The delivery port of our blower has a G2 female thread, and so has the end of the customer's hose. Please design the piece that connects them.

- The blower's thread is 24 mm deep, in an aluminium flange. The hose end is also G2 to ISO 228.
- The joints are sealed with thread tape.
- A fitter must be able to hold the piece with a pipe wrench while he screws the hose on.
- It carries at least 280 m³/h of air at up to 50 kPa. The air opening before it is 50 mm and should not be narrowed.
- It may stand out at most 190 mm from the flange, because the machine sits in a limited space.
- The blower's metal may reach 110 °C, and the workshop air can be damp.
- One goes with each blower, 3,000 a year.

Two female threads need a short pipe with a male thread at each end. Standard 2 inch steel pipe is 60.3 mm outside, just over the 59.6 mm of a G2 thread, so little has to be turned away. Its 53 mm bore doesn't narrow the 50 mm air path.

The stub is 100 mm long with 20 mm of thread at each end. Screwed in fully, it stands 80 mm out of the flange. Once the hose is on, 60 mm of plain pipe remains for the wrench. Both ends are alike, so it can't be fitted the wrong way round.

Under the thread, (56.7 − 53) / 2 = 1.8 mm of wall is left. The air pushes the hose off with about π × 29.8² × 0.05 = 140 N, which is under 1 MPa in that section.

The pipe is S235, faced and threaded on a lathe, with a chamfer to start each thread. Zinc plating protects it from damp.

The model, in CadQuery:

```python
"""Pipe stub."""

import cadquery as cq

G2 = 59.62
STUB_D, STUB_BORE, STUB_L, STUB_THREAD = 60.3, 53, 100, 20

half = [(STUB_BORE / 2, 0), (G2 / 2 - 1.5, 0), (G2 / 2, 1.5), (G2 / 2, STUB_THREAD), (STUB_D / 2, STUB_THREAD + 0.5)]

result = (
    cq.Workplane("XZ")
    .polyline(half + [(r, STUB_L - z) for r, z in reversed(half)])
    .close()
    .revolve(360, (0, 0, 0), (0, 1, 0))
)
```
